Sawdust must stay out of a slot in a steel lid, through which a finger presses one of six buttons behind it. Each button releases the brake of one axis of a robot arm, which can then drop under its own weight. The buttons stand in a row at 17 mm pitch. The slot follows them, 20 mm wide and 105 long with round ends. The cover for it lies on the lid's outside and has to give under a finger. Beside the middle of the slot, 22 mm from its centre line, are two M3 screw heads, 5.5 mm across. The buttons are used rarely, in a workshop with some oil about. One is needed for each robot, 400 a year.

A soft skin glued over the slot does this without any moving piece. NBR stands the oil, and at 1 mm it gives easily under a finger. It is laser-cut from sheet, so no mould is needed for a flat piece.

The outline repeats the slot with 7 mm more all round: 34 mm wide and 119 long, with round ends. That border carries the glue. It also leaves 2.25 mm to the two screw heads, so the screws can be turned without lifting the rubber's edge. Round ends have no corners that could start to peel. There are no raised caps to gather dust. The only holes are the axis numbers in the border. They end on the lid with glued rubber all round, so no dust gets from them to the slot, and what settles in them brushes out.

The skin hides all six buttons. If it were blank, nothing would tell them apart, and a finger could release the wrong brake and drop the arm. So each button's axis number is cut through the border, level with the button, and shows the lid's white paint in the black rubber. The figures are 5 mm high and up to 3 wide, centred 13.5 mm from the slot's centre line, which leaves at least 1.8 mm of glued rubber on either side. The 6 is left a little open, so its middle can't fall out. The glue is a film on the back of the sheet and is cut with it, so none gets into the figures. An opening of the slot's shape is cut in the film before it goes on the sheet, or the rubber would stick to the buttons.

The numbers stand on both sides of the slot, because guard fins 35 mm high stand 26 mm from its centre line. Each fin hides the row beside it from anyone who looks from more than about 20 degrees to that side.

Axis 1 is at the top and axis 6 at the bottom. The designer of the brake release board is asked to put its buttons in the same order, as a wrong number is worse than none. The skin would also fit upside down, so it is glued on with the 1 at the top and the figures upright.

CAD program (CadQuery, mm):

```python
"""Button membrane, drawn in its place on the robot: the lid's outside is at y = 253, and the slot's middle at x = 155, z = 525, with its length along z."""

import cadquery as cq

SHEET = 3
POD_FACE = 250
RELEASE_SPOT = (155, 525)
BUTTON_PITCH = 17
FIGURE_LINE = 13.5  # from the slot's centre line to the middle of the axis numbers, half-way across the glued border
# The axis numbers as they are read from outside, clockwise from the top left, with strokes 0.8 wide. The 6 is open, so that its middle holds
FIGURES = {
    1: [(-0.4, 2.5), (0.4, 2.5), (0.4, -2.5), (-0.4, -2.5)],
    2: [(-1.5, 2.5), (1.5, 2.5), (1.5, -0.4), (-0.7, -0.4), (-0.7, -1.7), (1.5, -1.7), (1.5, -2.5), (-1.5, -2.5), (-1.5, 0.4), (0.7, 0.4), (0.7, 1.7), (-1.5, 1.7)],
    3: [(-1.5, 2.5), (1.5, 2.5), (1.5, -2.5), (-1.5, -2.5), (-1.5, -1.7), (0.7, -1.7), (0.7, -0.4), (-1.5, -0.4), (-1.5, 0.4), (0.7, 0.4), (0.7, 1.7), (-1.5, 1.7)],
    4: [(-1.5, 2.5), (-0.7, 2.5), (-0.7, 0.4), (0.7, 0.4), (0.7, 2.5), (1.5, 2.5), (1.5, -2.5), (0.7, -2.5), (0.7, -0.4), (-1.5, -0.4)],
    5: [(-1.5, 2.5), (1.5, 2.5), (1.5, 1.7), (-0.7, 1.7), (-0.7, 0.4), (1.5, 0.4), (1.5, -2.5), (-1.5, -2.5), (-1.5, -1.7), (0.7, -1.7), (0.7, -0.4), (-1.5, -0.4)],
    6: [(-1.5, 2.5), (1.5, 2.5), (1.5, 1.7), (-0.7, 1.7), (-0.7, -1.7), (0.7, -1.7), (0.7, -0.4), (0.1, -0.4), (0.1, 0.4), (1.5, 0.4), (1.5, -2.5), (-1.5, -2.5)],
}
THICKNESS = 1

x, z = RELEASE_SPOT
lid = cq.Workplane("XZ", origin=(x, POD_FACE + SHEET, z))


def axis_numbers():
    """The figures on both sides of the slot, axis 1 at the top. From outside, x runs to the left, so they are mirrored."""
    return [
        lid.polyline([(side * FIGURE_LINE - u, (3.5 - axis) * BUTTON_PITCH + v) for u, v in figure])
        .close()
        .extrude(-THICKNESS)
        .edges("|Y")
        .fillet(0.2)
        for axis, figure in FIGURES.items()
        for side in (-1, 1)
    ]


membrane = lid.slot2D(5 * BUTTON_PITCH + 2 * 17, 2 * 17, 90).extrude(-THICKNESS)
for number in axis_numbers():
    membrane = membrane.cut(number)

result = membrane
```
